- One of four folding arms of a 172 g drone. It carries a motor and also serves as landing leg. One design must fit all corners.
- Datum: hinge axis u = 0, arm along +u, z up in the hull.
- Hinge: 4.0 mm post, slightly thicker toward both ends, its two parts meeting at z 30.6. Collar 6.3 across at z 25.5, thrust face at z 33.7 out to u 6.1. Swing 122.5°, ended by walls 5.7 mm beside the axis.
- Motor: axis u 42, seat z 39, base 16.4 across, three M1.4 screws from below on a 9 mm circle, bell 18.4. Its shaft end, with a clip 2.8 across, dips 0.8 below the seat. Three 0.9 mm leads leave at u 34.4 and run past the hinge; their plug, 7.7 × 1.8 mm, has to pass through the seat with them.
- Underneath: a wire cover from z 24.6, with a spring leaf up to u 16 and a 1.4 mm screw at u 20.5, seat z 27.0.
- Ground: z −2.4. Folded, the next motor's axis is 25 mm away.
- Loads: 1.0 N thrust; 17 N on the foot.
- 800,000 a year.

The same piece has to hold a motor, hide three leads and land on its foot, so I mould all of it in ABS. The beam is a channel, open below, 11.4 mm wide and 9.1 mm high with 1.1 mm walls. The leads lie inside, and the core leaves downward. The piece is symmetrical about its length, so it fits every corner.

The hinge boss is 8.1 mm high, which leaves 0.1 mm between collar and thrust face. Its 4.15 mm bore is narrowest at z 30.6 and widens both ways, as the post does. Square shoulders out to u 6.1 bear on the thrust face when the foot is pushed up, and on the side walls at the ends of the swing. Round the boss the skirt is cut away for the leaf and the leads.

The motor cup is 22 mm across, so two folded cups clear each other by 3 mm. The leg runs from the cup's outer side to z −2.4. It is cored from above to within 1.5 mm of the sole, to avoid a thick lump. A core that stopped 3.5 mm short of the sole would leave three times the wall there, which would sink and slow every shot.

The part in CadQuery (millimetres):

```python
"""Arm."""

import math
import cadquery as cq

WALL = 1.1
DRAFT = 1.0
PIN_DRAFT = 0.75
LEAD_IN = 0.4
SMALL, LARGE = 1.4, 1.7  # tapping screws
PILOT = {SMALL: 1.1, LARGE: 1.35}
CLEAR = {SMALL: 1.6, LARGE: 1.9}
ARM_L = 42
SOLE_Z = -2.4  # the foot's sole, on the ground
TROUGH_Z = 23
WING_SCREW_Z = TROUGH_Z + 1.5
STUB_Z = WING_SCREW_Z + WALL
POST_D = 4.0
POST_Z = 30.6
POST_PLAY = 0.15
ARM_W, ARM_Z0, ARM_Z1, ARM_LEAN = 11.4, 24.6, 33.7, 0.12
COVER_Z, COVER_SCREW_U, BOSS_D = ARM_Z0 + 0.9, 20.5, POST_D + 2.3
LEAF_U = 16
LEAF_Z = ARM_Z0 + 2.4
FORK_U = 3.4
CUP_D, CUP_Z, MOTOR_Z = 22, 41, 39
LEG_U = 5.1
WIRE_U = -7.6
BELL_D = 18.4
MOTOR_HOLES = [(4.5 * math.cos(math.radians(a)), 4.5 * math.sin(math.radians(a))) for a in (60, 180, 300)]


def oblong(x0, x1, y0, y1, r=0):
    return [(x0, y0, r), (x1, y0, r), (x1, y1, r), (x0, y1, r)]


def centred(x, y, w, h, r=0):
    return oblong(x - w / 2, x + w / 2, y - h / 2, y + h / 2, r)


def corners_of(points):
    """Each corner with its radius and the directions of the sides that meet there."""
    at = [cq.Vector(*p[:2]) for p in points]
    return [(b, p[2] if len(p) > 2 else 0, (b - a).normalized(), (c - b).normalized()) for p, a, b, c in zip(points, at[-1:] + at, at, at[1:] + at[:1])]


def inset(points, by):
    """The outline moved inward."""
    hand = math.copysign(1, sum(a[0] * b[1] - b[0] * a[1] for a, b in zip(points, points[1:] + points[:1])))
    moved = []
    for at, r, before, after in corners_of(points):
        p = at + cq.Vector(0, 0, hand).cross(before + after) * (by / (1 + before.dot(after)))
        moved.append((p.x, p.y, r and max(r - by * math.copysign(1, hand * before.cross(after).z), 0.15)))
    return moved


def sketch(points, height=0):
    """A polygon with rounded corners."""
    up = cq.Vector(0, 0, height)
    runs = []
    for at, r, before, after in corners_of(points):
        at = at + up
        half = math.acos(min(before.dot(after), 1)) / 2
        reach = r * math.tan(half)
        runs.append((at - before * reach, at + (after - before).normalized() * (r / math.cos(half) - r), at + after * reach) if r else (at,))
    edges = []
    for run, following in zip(runs, runs[1:] + runs[:1]):
        edges += [cq.Edge.makeThreePointArc(*run)] if len(run) == 3 else []
        edges.append(cq.Edge.makeLine(run[-1], following[0]))
    return cq.Wire.assembleEdges(edges)


def stack(levels):
    """Straight walls through outlines at several heights."""
    return cq.Workplane(obj=cq.Solid.makeLoft([sketch(points, z) for points, z in levels], True))


def slope(length, draft):
    return abs(length) * math.tan(math.radians(draft))


def drafted(points, z0, z1, draft=DRAFT):
    """An outline at z0 that narrows by its draft on the way to z1."""
    return stack([(points, z0), (inset(points, slope(z1 - z0, draft)), z1)])


def pegs(places, d, z0, z1, draft=PIN_DRAFT):
    """Rounds of diameter d at z0 that narrow by their draft on the way to z1."""
    height, base, way = abs(z1 - z0), cq.Vector(0, 0, z0), cq.Vector(0, 0, math.copysign(1, z1 - z0))
    if draft:
        peg = cq.Solid.makeCone(d / 2, d / 2 - slope(height, draft), height, base, way)
    else:
        peg = cq.Solid.makeCylinder(d / 2, height, base, way)
    return cq.Workplane("XY").pushPoints(places).eachpoint(lambda loc: peg.moved(loc))


ORIGIN = [(0, 0)]


def arm_beam(wall=0.0):
    w = ARM_W / 2
    plan = inset([(-w, -w, w - 0.1), (ARM_L - 5, -w), (ARM_L - 5, w), (-w, w, w - 0.1)], wall)
    return stack([(plan, ARM_Z0 - bool(wall)), (inset(plan, ARM_LEAN), ARM_Z1 - 1.2 - 0.4 * wall), (inset(plan, 1.3 - 0.6 * wall), ARM_Z1 - wall)])


def leg_outline(u, half, tip):
    return [(ARM_L + u, -half, 0.5), (ARM_L + tip - 0.36 * half, -half, 0.8), (ARM_L + tip, 0, 2 * half), (ARM_L + tip - 0.36 * half, half, 0.8), (ARM_L + u, half, 0.5)]


SKIRT_Z = 30.4
ROOT_WINDOWS = [(oblong(-8, FORK_U + 0.2, -8, 8), LEAF_Z + 0.5),
                ([(-8, -8), (2, -8), (2, -6), (1, -5.1, 0.45), (2, -4.2), (2, 4.2), (1, 5.1, 0.45), (2, 6), (2, 8), (-8, 8)], SKIRT_Z)]


def make_arm():
    cup, floor = [(ARM_L, 0)], MOTOR_Z - WALL
    shoulders = oblong(0, 6.2, -ARM_W / 2, ARM_W / 2)  # bear on the side walls and on the thrust face
    arm = (
        arm_beam()
        .union(drafted(inset(shoulders, ARM_LEAN), ARM_Z1 - 1.2, ARM_Z1))
        .union(pegs(cup, CUP_D, ARM_Z0, CUP_Z, DRAFT))
        .cut(arm_beam(WALL))
        .cut(pegs(cup, CUP_D - 2 * WALL, ARM_Z0, floor, DRAFT))
        .cut(pegs(cup, BELL_D + 1, CUP_Z, MOTOR_Z, DRAFT))
    )

    leg_root = drafted(oblong(ARM_L + LEG_U, ARM_L + 12, -5.3, 5.3, 0.5), ARM_Z0, floor + 0.1, -PIN_DRAFT)
    arm = (
        arm.union(leg_root.intersect(pegs(cup, CUP_D - WALL, ARM_Z0, MOTOR_Z)))
        .union(stack([(leg_outline(LEG_U, 5.3, 11.4), ARM_Z0), (leg_outline(LEG_U + 0.4, 4.4, 10.8), SOLE_Z + 0.7), (leg_outline(LEG_U + 0.7, 3.8, 10.5), SOLE_Z)]))
        # cores the leg down to a thin sole
        .cut(stack([(oblong(ARM_L + 6, ARM_L + 9.55, -3.4, 3.4, 1.4), MOTOR_Z), (oblong(ARM_L + 6.5, ARM_L + 9.1, -2.9, 2.9, 1), SOLE_Z + 1.5)]))
    )

    # hinge boss with its ribs
    for window, z in ROOT_WINDOWS:
        arm = arm.cut(drafted(window, z, ARM_Z0 - 1, -DRAFT))
    arm = arm.union(pegs(ORIGIN, BOSS_D, STUB_Z, ARM_Z1 - 0.5, -PIN_DRAFT))
    for rib in (oblong(-6, LEAF_U + 0.5, -0.5, 0.5), centred(0, 0, 1, ARM_W)):
        arm = arm.union(drafted(rib, SKIRT_Z, ARM_Z1, -PIN_DRAFT).intersect(arm_beam(WALL / 2)))
    for end, way in ((STUB_Z, 1), (ARM_Z1, -1)):
        arm = arm.cut(pegs(ORIGIN, POST_D + POST_PLAY, POST_Z, end, -PIN_DRAFT))
        arm = arm.cut(pegs(ORIGIN, POST_D + POST_PLAY + 2 * LEAD_IN, end, end + way * LEAD_IN, 45))

    # the seats of the cover: the leaf's root, the screw's boss and two ribs in the cup
    for seat in (oblong(LEAF_U, LEAF_U + 1, -2.4, 2.4), oblong(LEAF_U + 0.5, COVER_SCREW_U, -0.5, 0.5)):
        arm = arm.union(drafted(seat, LEAF_Z, ARM_Z1 - 0.5, -PIN_DRAFT))
    arm = (
        arm.union(pegs([(COVER_SCREW_U, 0)], 3.2, LEAF_Z, ARM_Z1 - 0.5, -PIN_DRAFT))
        .cut(pegs([(COVER_SCREW_U, 0)], PILOT[SMALL], LEAF_Z, ARM_Z1 - 1.5))
    )
    for s in (-1, 1):
        arm = arm.union(drafted(centred(ARM_L, s * 9.2, 0.9, 1.6), COVER_Z, floor + 0.1, -PIN_DRAFT))

    # the motor's face: clip, screws and the way for its plug
    return (
        arm.cut(pegs(cup, 4.5, floor, MOTOR_Z, 0))
        .cut(pegs([(ARM_L + x, y) for x, y in MOTOR_HOLES], CLEAR[SMALL], floor, MOTOR_Z, 0))
        .cut(drafted(centred(ARM_L + WIRE_U, 0, 2.4, 8.4, 0.8), floor, MOTOR_Z, 0))
    )


result = make_arm()
```
